Concrete falls on a demolition robot's arm while it breaks ceilings. On each flank of the middle link a hydraulic quick coupling and two or three hoses lie exposed, and they need a roof.

Take the link's flat steel side as the datum, with heights from the link's axis. The coupling is 35 mm across and about 110 mm long. Its centre is 22 mm out at height zero. At the coupling's height, the outermost hose reaches 64 mm out and 18 mm up. On the right flank two of the hoses drop to the cylinder under the link, and bow out to about 85 mm some 75 mm below the axis. The side plate's top edge is at 44 mm. Fitters must still reach the coupling by hand from below and from the front.

Allow for 1 kN standing on the outer edge. Both flanks are needed, so 500 a year.

A simple roof is enough here, since rubble comes from above and hands come from below. I use 4 mm S355, laser-cut and bent once, and weld it to the arm's side just under the top edge, with its underside at 36 mm.

It is 235 mm long, about twice the coupling, so lumps falling at a slant are caught as well. The first 42 mm stands out level and clears the coupling by 18 mm. From there the sheet slopes down at about 36 degrees to 90 mm out, past the outermost hose on either flank. The slope sheds rubble and stiffens the free edge.

The right flank sets that width. An edge 72 mm out is enough at the coupling's height, but it leaves the hoses that drop to the cylinder about 13 mm out in the open, under falling lumps. At 90 mm the edge stands about 5 mm past them. It ends 3 mm above the link's axis, and hands still come in from below and from the front.

With 1 kN on the edge, 90 mm out, the weld line sees 90 N m. Spread over the whole length, on 235 × 4² / 6 = 627 mm³, that is 144 MPa. A boot loads less of it: if only the 100 mm under the boot carried, 267 mm³ would see 337 MPa, only just inside the steel's yield of 355 MPa.

Its two ends are alike, so the same piece turned round fits the other flank. It is tumbled, because fitters' hands pass its edges.

The model, in CadQuery:

```python
"""Hose wing. Keeps falling concrete off the hoses; it stands out along y from the arm's side, which is y = 0.

z = 0 is the wing's underside, 36 mm above the link's axis; x = 0 is the middle of its length."""

import math
import cadquery as cq

WING_X, WING_T = (690, 925), 4
BEND_Y, TIP_Y, TIP_Z = 42, 88, -33
BEND_R = 6

slope = math.atan2(-TIP_Z, TIP_Y - BEND_Y)
top_bend_y = BEND_Y + WING_T * math.tan(slope / 2)

result = (
    cq.Workplane("YZ")
    .polyline([
        (0, 0),
        (BEND_Y, 0),
        (TIP_Y, TIP_Z),
        (TIP_Y + WING_T * math.sin(slope), TIP_Z + WING_T * math.cos(slope)),
        (top_bend_y, WING_T),
        (0, WING_T),
    ])
    .close()
    .extrude((WING_X[1] - WING_X[0]) / 2, both=True)
    .edges("|X")
    .edges(cq.selectors.NearestToPointSelector((0, BEND_Y, 0)))
    .fillet(BEND_R)
    .edges("|X")
    .edges(cq.selectors.NearestToPointSelector((0, top_bend_y, WING_T)))
    .fillet(BEND_R + WING_T)
)
```
